On a six-rotor drone, this member leads one slanting arm's load past the battery to a cross spar, and two are used on each of 150 aircraft a year. Taking the spar's axis as zero, it runs at right angles from that 50 mm tube and meets a second 50 mm tube at 218.2 mm, which turns 30° outward, to the left as seen from the spar; along its top it needs M4 fixings at 38, 145 and 190 mm and an entry for the arm's wiring at 88 mm, and an M4 screw holds a floor bearer against its outer side at 68.8 mm. The rotor pulls up with 75 N at 693 mm along and 274 mm outward, and a hard landing pushes about 330 N through the bearer.

Both neighbours are 50 mm tubes, so I use 50 x 1 mm tube in 6061-T6, sawn, coped and drilled, and weld it to them.

At the spar's face the rotor gives 75 x 0.668 = 50 N m of bending, or 27 MPa, and about 21 N m of twist. A round tube takes both well. The landing load acts only 44 mm from the spar's face and adds about 8 MPa.

One end is a saddle of 25 mm radius, with its thin tips trimmed off 7 mm from the spar's axis. The other is cut at 15°, half the turn, so both tubes of the mitre show the same oval.

Four 6 mm holes take M4 rivet nuts, three on top and one on the outer side. The wiring enters through a 16 mm hole, sized for a grommet. With four holes on top, the mitre and the side hole give the piece its hand.

CAD program (CadQuery, mm):

```python
"""Rail B."""

import math
import cadquery as cq

ARM_Z = 483
CHINE_Z = -126.5
CHINE_TILT = 40
SLEEVE_D = 35
SKID_Z = SLEEVE_D / 2
LEG_Y = 128
LEG_LEAN = 10
FLANGE_T = 5
FRAME_D, FRAME_WALL, RAIL_X, KNEE_ANGLE = 50, 1, 126, 30
RAIL_FROM = 7  # trims the tips of the saddle
NUT_HOLE = 6
LOOM_HOLE = 16
RAIL_LOOM_Y = 88
DECK_SCREWS = (145, 190)
BOARD_RAIL_Y = 38


def polar(radius, angle, z=0):
    return cq.Vector(radius * math.cos(math.radians(angle)), radius * math.sin(math.radians(angle)), z)


CHINE_OUT = cq.Vector(math.cos(math.radians(CHINE_TILT)), 0, -math.sin(math.radians(CHINE_TILT)))
KNEE_Y = RAIL_X / math.tan(math.radians(KNEE_ANGLE))
LEG_RISE = ARM_Z + CHINE_Z + FLANGE_T * CHINE_OUT.z - SKID_Z
LEG_TOP_Y = LEG_Y - LEG_RISE * math.tan(math.radians(LEG_LEAN))

hand = -1

tube = (
    cq.Workplane("ZX", origin=(0, RAIL_FROM, 0))
    .circle(FRAME_D / 2)
    .circle(FRAME_D / 2 - FRAME_WALL)
    .extrude(KNEE_Y + FRAME_D)
)

# For the board, a deck, and a bearer's upright.
top_nuts = (
    cq.Workplane("XY")
    .pushPoints([(0, y) for y in (BOARD_RAIL_Y, *DECK_SCREWS)])
    .circle(NUT_HOLE / 2)
    .extrude(FRAME_D)
)
side_nut = cq.Workplane("YZ").center(LEG_TOP_Y, 0).circle(NUT_HOLE / 2).extrude(hand * FRAME_D)
loom = cq.Workplane("XY").center(0, RAIL_LOOM_Y).circle(LOOM_HOLE / 2).extrude(FRAME_D)

knee = (
    cq.Workplane(cq.Plane(origin=(0, KNEE_Y, 0), xDir=(0, 0, 1), normal=polar(1, 90 - hand * KNEE_ANGLE / 2)))
    .rect(2 * FRAME_D, 2 * FRAME_D)
    .extrude(2 * FRAME_D)
)
saddle = cq.Workplane("ZY").circle(FRAME_D / 2).extrude(FRAME_D, both=True)

result = tube.cut(top_nuts).cut(side_nut).cut(loom).cut(knee).cut(saddle)
```
